In a small air pump this part carries the pumping head on the motor's face and gives the drive between them room to move. Measured from that face, the motor is 24.4 mm across, with a 6.4 mm bearing boss and two M3 holes, 3.5 mm deep, at (±8.5, 0); on its shaft a 7 mm crank, its underside at z 2.3, turns at 3,000 rpm, and a rocker, 18.4 x 5.4 mm, nods by 12 degrees about z 15.3. The head, 29 x 26 mm with 3.5 mm corners, sits at z 17.2 with a 1 mm high locating ring, 25.6 x 22.6 mm and notched round the screws, and is held by four ST2.2 screws at (±11, ±9.5) that reach down to z 12.6 and pull 24 N each; it draws its air from the space round the drive, 60,000 pumps a year.

The base is an open box in ABS with the head's outline and 1.6 mm walls, injection moulded and parted at its rim. Its opening, 25.8 × 22.8 mm, is scalloped round the corner screws and takes the head's locating ring with 0.1 mm all round, which lines the head up with the shaft.

The floor is 2 mm thick, so M3 × 5 screws reach 3 mm into the motor without bottoming. A 6.5 mm hole fits over the bearing boss.

The motor's face covers nearly the whole floor, so air can't simply enter from below. Two grooves, 3.4 mm wide and 1 mm deep, lead it in from the edge to 2.4 mm holes.

A 17 mm deep screw hole would need a long, thin core pin. Instead a pin from each mould half meets the other at z 8.6: the upper one forms the pilot hole, and the wider lower one only cores the corner.

The part in OpenSCAD (millimetres):

```openscad
// Pump base.

$fn = 96;

RIB_DRAFT = 0.6;
PILOT_D = 1.75;
MOTOR_BOSS_D = 6.4;
MOTOR_HOLES = 17;
STACK_W = 29;
STACK_D = 26;
STACK_R = 3.5;
STACK_WALL = 1.6;
BASE_H = 17.2;
BASE_FLOOR = 2;
INLET_Y = 7.6;
eps = 0.01;

function corners(x, y) = [[x, y], [-x, y], [-x, -y], [x, -y]];

// how far the draft draws a face in at height z
function draft(z) = (BASE_H - z) * tan(RIB_DRAFT);

STACK_SCREWS = corners(STACK_W / 2 - STACK_R, STACK_D / 2 - STACK_R);
INLETS = [[0, INLET_Y], [0, -INLET_Y]];
MOTOR_SCREWS = [[MOTOR_HOLES / 2, 0], [-MOTOR_HOLES / 2, 0]];

module stack_outline() {
    hull()
        for (p = STACK_SCREWS)
            translate(p)
                cylinder(h = BASE_H, r1 = STACK_R - draft(0), r2 = STACK_R);
}

// A drafted post round the screw at p, reaching out past the stack's corner.
module scallop(p, r, z0, z1) {
    hull()
        for (x = [0, sign(p[0]) * STACK_R], y = [0, sign(p[1]) * STACK_R])
            translate([p[0] + x, p[1] + y, z0])
                cylinder(h = z1 - z0, r1 = r + draft(z0), r2 = r + draft(z1));
}

// The stack's outline drawn in, and scalloped round the four screws.
module stack_room(inset) {
    z0 = BASE_FLOOR;
    z1 = BASE_H + eps;
    size = [STACK_W - 2 * inset, STACK_D - 2 * inset];
    bottom = [for (s = size) s - 2 * draft(z0)];
    top = [for (s = size) s - 2 * draft(z1)];

    difference() {
        translate([0, 0, z0])
            linear_extrude(height = z1 - z0,
                           scale = [top[0] / bottom[0], top[1] / bottom[1]])
                square(bottom, center = true);
        for (p = STACK_SCREWS)
            scallop(p, inset + 1, z0 - eps, z1 + eps);
    }
}

module screw() {
    rotate_extrude()
        polygon([
            [0, -eps],
            [1.7, -eps],
            [1.7, 0],
            [1.5, BASE_H / 2],
            [PILOT_D / 2 - 0.05, BASE_H / 2],
            [PILOT_D / 2 + 0.04, BASE_H],
            [PILOT_D / 2 + 0.04, BASE_H + eps],
            [0, BASE_H + eps]
        ]);
}

module base() {
    difference() {
        stack_outline();
        stack_room(STACK_WALL);
        for (p = STACK_SCREWS)
            translate(p)
                screw();
    }
}

difference() {
    base();

    translate([0, 0, -eps]) {
        cylinder(h = BASE_H + 2 * eps, r = MOTOR_BOSS_D / 2 + 0.05);
        for (p = MOTOR_SCREWS)
            translate(p)
                cylinder(h = BASE_H + 2 * eps, r = 1.7);

        // air comes in along a groove over the motor's face
        for (p = INLETS)
            translate(p)
                cylinder(h = BASE_H + 2 * eps, r = 1.2);
        for (side = [-1, 1])
            hull()
                for (y = [INLET_Y, STACK_D - INLET_Y])
                    translate([0, side * y, 0])
                        cylinder(h = BASE_FLOOR / 2 + eps, d = 3.4);
    }
}
```
